A wheel's standing axle ends in an M12 × 1.5 thread with one flat, 4 mm from the axis, behind which a shoulder 14 mm across with a 0.3 mm chamfer is all there is to clamp against. Design the piece that spreads the clamping force from this shoulder to the serrated face of a flange nut, 22.5 mm across, or to a fork plate; the nut is tightened to 25 N m, and the piece mustn't turn with it. It has to pass over a 10 mm cable plug, take up 3 mm along the axle and stand damp floors, at two a wheel and 20,000 a year.

25 N m on M12 pulls with about 25/(0.2 × 0.012) = 10.4 kN. The shoulder touches the washer on only some 35 mm², a thin ring plus the area behind the flat, which makes 300 MPa. Mild steel would yield there. C45 hardened to about 300 HV doesn't.

The washer is stamped in one stroke of a compound die, then hardened and zinc plated against damp.

Its hole is a D: 12.3 mm round, with the straight side 4.15 mm from the centre. The flat stops it from turning with the nut, and 0.15 mm of play lets it slide on after plating. Across the D there is 10.3 mm, just enough for the plug. The outside matches the nut's 22.5 mm face, so where the two meet, with no fork plate between them, all the serrations bite on hard steel.

The part in OpenSCAD (millimetres):

```openscad
// Washer.

$fn = 96;

THREAD_D = 12;
ACROSS_FLAT = 10;
WASHER_D = 22.5;
WASHER_T = 3;
WASHER_PLAY = 0.3;
FLAT_X = THREAD_D / 2 - ACROSS_FLAT;
eps = 0.01;

// the D hole takes the axle's flat
module hole() {
    difference() {
        circle(d = THREAD_D + WASHER_PLAY);
        translate([FLAT_X - WASHER_PLAY / 2 - THREAD_D, -THREAD_D / 2])
            square(THREAD_D);
    }
}

module washer() {
    difference() {
        cylinder(d = WASHER_D, h = WASHER_T);
        translate([0, 0, -eps])
            linear_extrude(WASHER_T + 2 * eps)
                hole();
    }
}

washer();
```
